The left side of a laboratory needle transport's welded frame is needed, 1,500 a year; the whole unit weighs 3.2 kg and stands in solvent vapour. Measure X right from the wall's outer face, Y rearward from the unit's front and Z up from its base. The wall joins the top plate's underside at Z 172.5, the back plate's rear face at Y 75 and the floor's side lap, whose left face is at X 18.5 from Y 6 to 37. A 1 mm front rail, its rear face at Y 1.5, wraps round the front edge from Z 29 to 55; it is riveted with 3 mm rivets at Y 8, Z 41, and from below at X 9, Y 11, Z 22.5. A finished lead screw must slide in endwise from the left: its bearing blocks fill Y 52 to 73.5 and Z 127 to 153, its nut reaches down to Z 121.

Every joint is a flat face, so one folded blank can make them all. I use 1.5 mm stainless, laser-cut and bent, which needs no coating against the vapour.

- The top edge folds in as a lap under the top plate, reaching X 26. A second lap, from Z 45 to 105, lies behind the back plate. Both are spot-welded.
- The lower edge steps inward at Z 22.5 and turns down as a foot at X 17 to 18.5, flat against the floor's lap. The step also takes the rail's lower rivet.
- A window from Z 110 to 156, open to the rear from Y 35, lets the lead screw in with its blocks and nut already fitted.
- The front edge is set back to Y 2.7 between Z 28 and 60, clear of the rail's bend.
- A 5 mm hole in the top lap locates the wall in the welding jig.

The part in OpenSCAD (millimetres):

```openscad
// Left wall.

$fn = 96;
eps = 0.01;

HEIGHT = 174;
DEPTH = 75;
T = 1.5;
BEND = 2 * T;  // from an outside face to where its bend starts
FLOOR = 22;  // top of the floor
TOP_HOLES = [[224, 30, 12], [20, 23, 5.5], [268, 28, 5.5], [9, 28, 3], [279, 22, 3], [279, 38, 3]];
LAP_Z = [45, 105];  // rear laps of the side walls
LAP_W = 15;
WALL_HOLES = [[6.5, 153], [23, 148], [20, 116]];
WALL_HOLE_D = 8;
BELT_WINDOW = [35, 110, 156];  // front edge, bottom, top
STEP_X = 17;
FOOT_DEPTH = 37;
RAIL_Z = [23.5, 59];
RIVET_D = 3;
RAIL_RIVET = [9, 11];
RAIL_SIDE_RIVET = [8, 41];
WELD_D = 5.5;
WELD_DENT = 0.15;
TOP_WELDS = [[7, 14], [18.5, 14], [268, 19], [268, 38], [279, 13], [279, 30]];
LAP_WELDS = [[7, 52], [18.5, 52]];
LOCATOR_D = 5;

welded = true;

knee = HEIGHT - T - BEND;
rear = DEPTH - T;
step = FLOOR + 0.5;
window = BELT_WINDOW[0];
sill = BELT_WINDOW[1];
lintel = BELT_WINDOW[2];

// Points of a quarter circle about c, from angle a to angle b.
function arc(c, r, a, b) =
    let (n = $fn / 4)
    [for (i = [0:n]) let (w = a + (b - a) * i / n) c + r * [cos(w), sin(w)]];

// A sheet on the plane (X, Y) at that height.
module level(z) {
    translate([0, 0, z]) linear_extrude(T) children();
}

// A sheet on the plane (Y, Z), its thickness to the right.
module side(x) {
    translate([x, 0, 0]) rotate([90, 0, 90]) linear_extrude(T) children();
}

// Round holes in a sheet's outline.
module holes(spots, d) {
    for (p = spots) translate([p[0], p[1]]) circle(d = d);
}

// A sheet's quarter bend about the z axis, counterclockwise from angle a.
module bend(length, a) {
    linear_extrude(length)
        polygon(concat(arc([0, 0], 2 * T, a, a + 90), arc([0, 0], T, a + 90, a)));
}

// The same about a line along y; angles run from x to z.
module bend_y(x, y0, y1, z, a) {
    translate([x, y1, z]) rotate([90, 0, 0]) bend(y1 - y0, a);
}

module wall() {
    side(0) difference() {
        polygon(concat(
            [[3.5, knee], [71, knee]],
            arc([70, lintel + 1], 1, 0, -90),
            arc([window + 1, lintel - 1], 1, 90, 180),
            arc([window + 1, sill + 1], 1, 180, 270),
            [[rear, sill], [rear, step + BEND], [5, step + BEND], [5, 28], [2.7, 28],
             [2.7, RAIL_Z[1] + 1], [0.5, RAIL_Z[1] + 1], [0.5, 164], [3.5, 164]]
        ));
        holes(WALL_HOLES, WALL_HOLE_D);
        holes([RAIL_SIDE_RIVET], RIVET_D);
    }
    bend_y(BEND, 3.5, 71, knee, 90);

    // lap under the top plate
    level(HEIGHT - 2 * T) difference() {
        polygon(concat(
            [[BEND, 3.5], [12, 3.5], [26, 9]],
            arc([25, 70], 1, 0, 90),
            [[BEND, 71]]
        ));
        holes([TOP_HOLES[1]], TOP_HOLES[1][2]);
        holes([TOP_HOLES[3]], LOCATOR_D);
    }

    // rear lap
    translate([BEND, rear, LAP_Z[0]]) bend(LAP_Z[1] - LAP_Z[0], 90);
    translate([BEND, DEPTH, LAP_Z[0]]) cube([LAP_W - BEND, T, LAP_Z[1] - LAP_Z[0]]);

    // step
    bend_y(BEND, 5, rear, step + BEND, 180);
    level(step) difference() {
        translate([BEND, 5]) square([STEP_X - T - BEND, rear - 5]);
        holes([RAIL_RIVET], RIVET_D);
    }
    bend_y(STEP_X - T, 5, FOOT_DEPTH, step - T, 0);

    // foot
    side(STEP_X) difference() {
        polygon([[5, step - T], [FOOT_DEPTH, step - T], [FOOT_DEPTH, 0.5], [14, 0.5], [14, 0],
                 [-1, 0], [-1, 6], [2, 8], [2, 18], [5, 18]]);
        holes([[29, 9]], 4);
    }
}

difference() {
    wall();
    if (welded)
        translate([0, 0, HEIGHT - 2 * T - eps])
            linear_extrude(WELD_DENT + eps)
                holes(concat([TOP_WELDS[0], TOP_WELDS[1]], LAP_WELDS), WELD_D);
}
```
